- Half of a swing arm that is also the gearbox of a robot's drive wheel.
- Datum: the axle and the case's back, which faces the wheel; positions are ahead/up.
- Output shaft: in a bush of 8 × 12 × 8 mm. The wheel's 17 N acts 10 mm from the back; peak torque is 0.6 N m.
- Wheel: 65 mm across, from 1 to 19 mm behind the back; its hollow hub leaves 7 mm free round the shaft.
- Gears: tip radii 17.4 mm on the axle, 16 at (21.3, 3.8), 12.4 at (40.3, 1.3). The last two turn on 2 mm pins.
- Motor: 24.4 mm can on the back at (52.5, 10), boss 6.4 mm, M2.5 screws at 8.5 mm radius.
- Cover: closes the case 13.8 mm from the back.
- Pivot: 5 mm pin at (64, −3). The housing's wall is 39.5 mm behind the back.
- Spring: 19 N, hooked at (56, 27.5).
- Switch lever: at (43, 22), 15 mm behind the back, pressed in the last 4 of 25 degrees' drop.
- Hair and dust; 50,000 a year.

The case sets the gear centres, so bush seat, pin seats and the motor's pilot hole all belong to one ABS moulding. Walls are 2 mm at the floor and taper to 1.6 mm at the rim; the floor is 2.2 mm.

The wheel overhangs its bush. With the shaft's far end in the cover, the bush carries about 17 × 24.9 / 16.7 = 25 N from the wheel's load alone. In reverse at peak torque, the tyre's pull of 600 / 32.5 = 18 N and the gear teeth's push of 38 N raise this to about 59 N. Its seat therefore runs the full 8 mm, in a boss that stands out 5.8 mm behind the back.

The pivot tube reaches 39 mm toward the robot's middle, past the wheel, so the wheel's load falls between the pivot's ends and both share it. In the case, the pin bears only on a 2.5 mm land at the tube's end, behind a lead-in of 0.5 mm; its other bearing is in the cover. The rest of the bore is wider and tapered, which lets the long core pin draw.

The spring hooks round a screw boss. On the same spot a 4 mm peg, 16 mm long, swings down to the switch.

The model, in CadQuery:

```python
"""Left arm case."""

from math import acos, atan2, cos, degrees, dist, radians, sin, tan
import cadquery as cq

WALL = 2.0
DRAFT, RIB_DRAFT = 1.0, 0.6
SMALL_BOSS_D = 4.6
SMALL_PILOT_D = 1.75
MOTOR_PINION, FIRST_WHEEL = (12, 0.5, 0.3), (48, 0.5, -0.3)
FIRST_PINION, SECOND_WHEEL = (12, 0.6, 0.3), (52, 0.6, -0.3)
SECOND_PINION = (12, 0.8, 0.3)
AXLE_WHEEL = (42, 0.8, -0.3)
CASE_FLOOR, CASE_TOP, GEAR_ROOM = 2.2, 13.8, 0.9
CASE_COVE_R = 0.6  # the motor's can and its screws' heads leave no room for more
GEAR_Z = 2.75
GEAR_PIN_D = 2
GEAR_PIN_Z = 1
BUSH_D = 12
BUSH_L = 8
MOTOR_SCREW_D = 2.5
TYRE_W = 18
TRACK = 232
ARM_X = TRACK / 2 + TYRE_W / 2 + 1
ARM_MOTOR, ARM_PIVOT, ARM_LUG = (-52.5, 10), (-64, -3), (-56, 27.5)  # from the axle: back, up
ARM_SCREWS = [ARM_LUG, (20, 8.5), (-55.2, -6.2)]
PIVOT_D = 5
PIVOT_TUBE_D = 8.2
WHEEL_MOTOR = dict(boss=6.4, screws=8.5)  # size 370
HOUSING_BAY_X = 84.5
DROP_PEG_D = 4
DROP_PEG_L = 16


def polar(r, angle, about=(0, 0)):
    return about[0] + r * cos(radians(angle)), about[1] + r * sin(radians(angle))


def heading(a, b):
    return degrees(atan2(b[1] - a[1], b[0] - a[0]))


def meet(a, ra, b, rb):
    """The point ra from a and rb from b, left of the line from a to b."""
    d = dist(a, b)
    return polar(ra, heading(a, b) + degrees(acos((ra * ra + d * d - rb * rb) / (2 * ra * d))), a)


def slope(angle):
    return tan(radians(angle))


def centres(a, b):
    return (a[0] + b[0]) * a[1] / 2


def tip_r(gear):
    return gear[1] * (gear[0] / 2 + 1 + gear[2])


ARM_SECOND = polar(centres(SECOND_PINION, AXLE_WHEEL), 170)
ARM_FIRST = meet(ARM_SECOND, centres(FIRST_PINION, SECOND_WHEEL), ARM_MOTOR, centres(MOTOR_PINION, FIRST_WHEEL))
ARM_GEARS = [((0, 0), tip_r(AXLE_WHEEL)), (ARM_SECOND, tip_r(SECOND_WHEEL)), (ARM_MOTOR, 10.8), (ARM_FIRST, tip_r(FIRST_WHEEL))]
CASE_RIM = GEAR_ROOM + WALL  # from the gears' tips to the outside of a case


def hull(circles, grow=0):
    """A band drawn tight round circles (centre, radius), listed anticlockwise; in a row, it comes back along them."""
    circles = [(c, r + grow) for c, r in circles]
    ways = [heading(a, b) - degrees(acos((ra - rb) / dist(a, b))) for (a, ra), (b, rb) in zip(circles, circles[1:] + circles[:1])]
    band = cq.Workplane("XY")
    for k, (centre, r) in enumerate(circles):
        a = ways[k - 1]
        b = a + (ways[k] - a) % 360
        start = polar(r, a, centre)
        band = band.lineTo(*start) if k else band.moveTo(*start)
        band = band.threePointArc(polar(r, (a + b) / 2, centre), polar(r, b, centre))
    return band.close()


def pins(places, d, z0, z1, draft=0):
    """Round posts from z0, of diameter d at their free end z1."""
    high = abs(z1 - z0)
    way = cq.Vector(0, 0, 1 if z1 > z0 else -1)
    solids = []
    for x, y in places:
        foot = cq.Vector(x, y, z0)
        if draft:
            solids.append(cq.Solid.makeCone(d / 2 + high * slope(draft), d / 2, high, foot, way))
        else:
            solids.append(cq.Solid.makeCylinder(d / 2, high, foot, way))
    return cq.Workplane("XY").newObject(solids)


TUBE_END, TUBE_LAND = HOUSING_BAY_X + WALL + 0.5 - ARM_X, 3

# arm plate
case = (
    hull([(ARM_MOTOR, 11), (ARM_PIVOT, PIVOT_TUBE_D / 2 + 1.1), (ARM_FIRST, 11)])
    .extrude(CASE_FLOOR, taper=DRAFT)
    .union(hull([(ARM_MOTOR, 3.6), (ARM_LUG, 3.6)]).extrude(CASE_FLOOR, taper=DRAFT))
)

# case walls
screw_foot_d = SMALL_BOSS_D + 1.2 - 2 * CASE_FLOOR * slope(DRAFT)
gear_room = (
    hull(ARM_GEARS, GEAR_ROOM + 0.12)
    .extrude(CASE_TOP - CASE_FLOOR, taper=DRAFT)
    .faces(">Z")
    .edges()
    .fillet(CASE_COVE_R)
    .mirror("XY")
    .translate((0, 0, CASE_TOP))
)
case = (
    case.union(pins(ARM_SCREWS, screw_foot_d, 0, CASE_FLOOR, DRAFT))
    .union(hull(ARM_GEARS, CASE_RIM).extrude(CASE_TOP, taper=DRAFT))
    .union(pins(ARM_SCREWS, SMALL_BOSS_D, CASE_FLOOR, CASE_TOP, DRAFT))
    .cut(gear_room)
    .cut(pins(ARM_SCREWS, SMALL_PILOT_D, CASE_TOP - 6, CASE_TOP))
    .cut(pins(ARM_SCREWS, SMALL_PILOT_D - 0.2, CASE_TOP - 6, CASE_FLOOR, DRAFT))
    .union(pins([ARM_FIRST, ARM_SECOND], 5, CASE_FLOOR, GEAR_Z - 0.15))
    .cut(pins([ARM_FIRST, ARM_SECOND], GEAR_PIN_D, GEAR_PIN_Z, GEAR_Z))
)

# motor seat
motor_screws = [polar(WHEEL_MOTOR["screws"], heading(ARM_MOTOR, ARM_FIRST) + a, ARM_MOTOR) for a in (90, -90)]
case = (
    case.cut(pins([ARM_MOTOR], WHEEL_MOTOR["boss"] + 0.1, 0, CASE_FLOOR))  # the motor's boss sets the first mesh
    .cut(pins(motor_screws, MOTOR_SCREW_D + 0.3, 0, CASE_FLOOR))
)

# bush seat
case = (
    case.union(pins([(0, 0)], BUSH_D + 2 * WALL, 0, CASE_FLOOR - BUSH_L, RIB_DRAFT))
    .cut(pins([(0, 0)], BUSH_D - 0.08, CASE_FLOOR - BUSH_L, CASE_FLOOR))
    .cut(pins([(0, 0)], BUSH_D - 0.08, CASE_FLOOR - BUSH_L, -CASE_FLOOR, 0.7))  # lead-in
)

# pivot tube and drop peg
case = (
    case.union(pins([ARM_PIVOT], PIVOT_TUBE_D, 0, TUBE_END, RIB_DRAFT))
    .union(pins([ARM_PIVOT], PIVOT_TUBE_D, CASE_FLOOR, CASE_TOP, RIB_DRAFT))
    .union(pins([ARM_LUG], DROP_PEG_D, 0, -DROP_PEG_L, RIB_DRAFT))  # works the drop switch
)


def at_post_foot(edge):
    """Picks the circles at which the bush seat, the tube and the peg leave the plate."""
    c = edge.Center()
    return abs(c.z) < 0.01 and any(dist((c.x, c.y), at) < 0.01 for at in ((0, 0), ARM_PIVOT, ARM_LUG))


case = case.edges("%CIRCLE").filter(at_post_foot).fillet(CASE_COVE_R)

case = (
    case.cut(pins([ARM_PIVOT], PIVOT_D + 0.25, TUBE_END, TUBE_END + TUBE_LAND))
    .cut(pins([ARM_PIVOT], PIVOT_D + 0.25, TUBE_END, TUBE_END + 0.5, 45))  # lead-in
    .cut(pins([ARM_PIVOT], PIVOT_D + 0.35, CASE_TOP, TUBE_END + TUBE_LAND, 0.55))  # the pin bears at the tube's end and in the cover
)

result = case
```
